We need a still trim ring for the top of a robot's neck. The head turns and nods above it, and it hides the drive in the middle.

It sits on a flat seat that leans 22° forward. Datum: the middle of the seat, where the upright turn axis passes; x to the side, y up the slope to the back. The seat has M3 threads at (±16, 23), square to it, and two upright 3 mm pegs at (±20, -15), about 3 mm proud. The ring is lowered upright over a hub that turns on the axis: 32 mm across, from 8 to 18 mm above the datum. A flange 40 mm across turns above the hub.

Jaw and skull swing past. Stay within 37 mm to each side, 33 mm ahead and 42 mm behind, and no higher than 24 mm above the datum, measured upright. It carries nothing but an occasional hand. It should look like faceted armour. Yearly number: 60.

Two directions meet here: the seat leans, but the hub and the way of assembly are upright. So the passage for the hub is bored upright through the leaning ring. At 34.5 mm it leaves 1.25 mm all round. The peg holes are upright too, 3.6 mm for 3 mm pegs, and only the two screw holes are square to the seat.

PLA, printed on its floor, is strong enough for trim. The floor is 3 mm thick and takes the screws. Above it the ring is hollowed to 8.5 mm inside its outline, which leaves room for the flange.

The outside is a faceted band round a narrower core. The band is low in front and rises toward the back. The top is cut off level, 20 mm above the datum and 4 mm under the limit. A front slot, corner bosses, side recesses and seams give the armour look, and no separate pieces are needed for them.

The model, in FreeCAD:

```python
"""Upper neck ring. With upper = 0 the same program makes the ring below, which carries this one's seat."""

import FreeCAD as App
import Part
from FreeCAD import Vector

SIDES = (1, -1)
FAR = 300
SLIDE = 0.2  # play at each side of a printed fit
DECK_Z = 86.5
NECK_LEAN, RING_AT, RING_PITCH, NECK_TOP = 22, (0, 13.3, 160.4), 35, 213
RING_PLAN = [(0, -31), (16, -31), (32, -19), (35.5, -9), (35, 23), (27, 37), (0, 40)]
RING_CREST = [(-45, 13), (-20, 13), (-15, 16), (0, 23), (2, 32), (45, 32)]
RING_BAND = [(0, 2), (2, 0), (34, 0)]  # height, inset
RING_CORE = [(11, 0.6), (13, 0.6), (16, 4), (19, 4), (20.5, 2.8), (23, 2.8), (26, 6), (RING_PITCH, 6)]
RING_FLOOR, RING_CAVITY, UPPER_RING_CORE = 3, 8.5, 25
RING_SLOT, RING_SLOT_LONG = [(-0.5, 4.4), (1.4, 4.4), (1.4, 5), (-0.5, 6.9)], 21  # depth, height; its roof slopes
RING_BOSS, RING_RECESS, RING_FRAME = (0.66, 7.5, 10, 5), (21, 3.2, 9.5), (25, 7.4, 9.5)
RING_CHEVRON, RING_SEAM = ([(-7.6, 15), (-5, 15), (-2, 19), (-2, 20.5), (-7.6, 20.5)], 2.9), (1, 2.6, 12.5)  # outline, inset; width, from, to
RING_VENTS, RING_VENT, RING_NUB = [(0.5 + 3.2 * k, 25) for k in range(3)], (1.4, 7, -15), ((31, 28, 6), 9)
CLEAR = {2: 2.4, 3: 3.4, 4: 4.5}  # holes for screws, ISO 273
INSERT = {2: (3, 4), 3: (4, 5), 4: (5, 6)}  # heat-set inserts: diameter, length
BOSS = 9
LEAD_IN = 0.5
POST_TOP = 200
POST_D = 23
POST_GAP = 1
POST_NECK = 186
POST_ROOT_D = 35
PEG = (3, 2.4)
HUB_D = 32
LOWER_RING_SCREWS, UPPER_RING_SCREWS, RING_PEGS = [(-21, 10), (21, 10)], [(-16, 23), (16, 23)], [(-20, -15), (20, -15)]


def pos(x, y, z=0):
    return App.Placement(Vector(x, y, z), App.Rotation())


def moved(shape, place):
    return shape.transformed(place.toMatrix())


def polygon(points):
    """A closed wire through these points."""
    return Part.makePolygon([*points, points[0]])


def both(half):
    """A whole outline from the half that runs from the middle to the middle."""
    return [*half, *[(-x, v) for x, v in half[::-1] if x]]


def pad(way, profile, start, end):
    """Extrudes an outline along x or z."""
    if way == "x":
        points, direction = [Vector(start, y, z) for y, z in profile], Vector(1, 0, 0)
    else:
        points, direction = [Vector(x, y, start) for x, y in profile], Vector(0, 0, 1)
    return Part.Face(polygon(points)).extrude(direction * (end - start))


def rounds(centres, d, start, end):
    """Round bosses or holes along z."""
    return [Part.makeCylinder(d / 2, end - start, Vector(x, y, start)) for x, y in centres]


def span(size):
    return -size / 2, size / 2


def shifted(points, by):
    """The closed line that runs beside these points, to their left."""
    points, out = [Vector(x, y, 0) for x, y in points], []
    for k, p in enumerate(points):
        before, after = points[k - 1], points[(k + 1) % len(points)]
        a, b = (p - before).normalize(), (after - p).normalize()
        q = p + Vector(-a.y - b.y, a.x + b.x, 0) * (by / (1 + a.dot(b)))
        out.append((q.x, q.y))
    return out


def plan(half, inset=0):
    """A closed outline from its left half, drawn in by inset."""
    return shifted(both(half), inset)


def under(crest, floor=0):
    """What lies below a side view's crest line."""
    return [(crest[0][0], floor), *crest, (crest[-1][0], floor)]


def facet(half, k, z, along=0.5):
    """A place on the k-th flat of a plan: its z points out of the wall, its y up."""
    a, b = Vector(*half[k], 0), Vector(*half[k + 1], 0)
    turn = App.Rotation(b - a, Vector(0, 0, 1), Vector(b.y - a.y, a.x - b.x, 0), "ZXY")
    return App.Placement(a + (b - a) * along + Vector(0, 0, z), turn)


def relief(place, tool):
    """Sets a solid on a flat, on both halves."""
    base, (x, y, z, w) = place.Base, place.Rotation.Q
    opposite = App.Placement(Vector(-base.x, base.y, base.z), App.Rotation(x, -y, -z, w))
    return [moved(tool, place), moved(tool.mirror(Vector(0, 0, 0), Vector(1, 0, 0)), opposite)]


def disc(d, start, end):
    return Part.makeCylinder(d / 2, end - start, Vector(0, 0, start))


def bar(long, high, slant=0, at=(0, 0)):
    """The corners of a rectangle."""
    place = App.Placement(Vector(*at, 0), App.Rotation(Vector(0, 0, 1), slant))
    corners = [place.multVec(Vector(x * long / 2, y * high / 2, 0)) for x, y in ((-1, -1), (1, -1), (1, 1), (-1, 1))]
    return [(p.x, p.y) for p in corners]


def bores(places, d, start, end):
    """Holes, or bosses, along the z of each place."""
    return [moved(disc(d, start, end), place) for place in places]


def insert_holes(places, size=3, more=1.5):
    return bores(places, INSERT[size][0], -INSERT[size][1] - more, 0)


def pegs(places, high):
    """Locating pegs with a lead-in, along the z of each place."""
    tip = Part.makeCone(PEG[0] / 2, PEG[0] / 2 - LEAD_IN, LEAD_IN, Vector(0, 0, high - LEAD_IN))
    return bores(places, PEG[0], 0, high - LEAD_IN) + [moved(tip, place) for place in places]


def peg_holes(places, deep):
    return bores(places, PEG[0] + 3 * SLIDE, 0, deep)


def stack(outline, levels_and_insets):
    """A faceted body through outlines of one plan."""
    wires = [polygon([Vector(x, y, z) for x, y in shifted(outline, inset)]) for z, inset in levels_and_insets]
    return Part.makeLoft(wires, True, True)


Z = Vector(0, 0, 1)
POST_ROOT = (0, (POST_ROOT_D - POST_D) / 2)  # for the ring below only: the fixed post in its middle thickens toward the back
RING_PLACE = [App.Placement(Vector(*RING_AT), App.Rotation(Vector(1, 0, 0), NECK_LEAN)) * pos(0, 0, k * RING_PITCH) for k in range(2)]
RING_FIXES = [[RING_PLACE[k] * pos(*p) for p in screws] for k, screws in enumerate((LOWER_RING_SCREWS, UPPER_RING_SCREWS))]
RING_PEG_PLACES = [[App.Placement((place * pos(*p)).Base - Z, App.Rotation()) for p in RING_PEGS] for place in RING_PLACE]  # upright, as the ring comes down over the hub; they start 1 mm under the seat


def post_column(gap):
    """The fixed post in the middle of the ring below, or with a gap the room for it. The upper ring does not use it."""
    sections = ((POST_ROOT_D, POST_ROOT, DECK_Z), (POST_D, (0, 0), POST_NECK))
    root = Part.makeLoft([Part.Wire(Part.makeCircle(d / 2 + gap, Vector(*centre, z))) for d, centre, z in sections], True, True)
    return root.fuse(rounds([(0, 0)], POST_D + 2 * gap, POST_NECK, POST_TOP + FAR * gap)).removeSplitter()


upper = 1

home = RING_PLACE[upper].inverse()
ring = stack(plan(RING_PLAN), RING_BAND)
ring = ring.common(pad("x", under(RING_CREST), -FAR, FAR))
ring = ring.fuse(stack(plan(RING_PLAN), [level for level in RING_CORE if not upper or level[0] <= UPPER_RING_CORE]))
ring = ring.fuse([Part.makeSphere(RING_NUB[1] / 2, Vector(side * RING_NUB[0][0], *RING_NUB[0][1:])) for side in SIDES]).removeSplitter()
ring = ring.cut(pad("x", [(RING_PLAN[0][1] + y, z) for y, z in RING_SLOT], *span(RING_SLOT_LONG)))
along, z, d, hole = RING_BOSS
ring = ring.fuse(relief(facet(RING_PLAN, 1, z, along), disc(d, -1, 0.8)))
ring = ring.cut(relief(facet(RING_PLAN, 1, z, along), disc(hole, -3, 1)))
ring = ring.fuse(relief(facet(RING_PLAN, 3, RING_FRAME[2], 0.4), stack(bar(*RING_FRAME[:2]), [(-0.2, 0), (0.5, 0.7)])))
ring = ring.cut(relief(facet(RING_PLAN, 3, RING_RECESS[2], 0.4), pad("z", bar(*RING_RECESS[:2]), -1.2, 1)))
ring = ring.fuse(relief(facet(RING_PLAN, 1, 0), pad("z", RING_CHEVRON[0], -5, -RING_CHEVRON[1]))).removeSplitter()
seam = bar(RING_SEAM[0], RING_SEAM[2] - RING_SEAM[1], at=(2, sum(RING_SEAM[1:]) / 2))
ring = ring.cut(relief(facet(RING_PLAN, 2, 0), pad("z", seam, -0.5, 1)))
for place in RING_VENTS:
    ring = ring.cut(relief(facet(RING_PLAN, 3, 0), pad("z", bar(*RING_VENT, at=place), -1.6, 1)))

# the hollow
hollow = pad("z", plan(RING_PLAN, RING_CAVITY), RING_FLOOR, FAR)
if not upper:
    hollow = hollow.cut(rounds(UPPER_RING_SCREWS, BOSS + 3, 0, FAR))
    hollow = hollow.cut(rounds(RING_PEGS, BOSS, 0, FAR))
ring = ring.cut(hollow)

ring = ring.cut(bores([home * place for place in RING_FIXES[upper]], CLEAR[3], 0, RING_FLOOR))
ring = ring.cut(peg_holes([home * place for place in RING_PEG_PLACES[upper]], PEG[1] + 3))
if upper:
    ring = ring.cut(bores([home], HUB_D + 2.5, 0, FAR))
    ring = ring.cut(moved(Part.makeBox(2 * FAR, 2 * FAR, FAR, Vector(-FAR, -FAR, NECK_TOP)), home))
else:
    ring = ring.cut(moved(post_column(POST_GAP), home))
    ring = ring.fuse(pegs([home * place for place in RING_PEG_PLACES[1]], PEG[1] + 1.5))
    ring = ring.cut(insert_holes([home * place for place in RING_FIXES[1]]))

result = ring.removeSplitter()
Part.show(result)
```
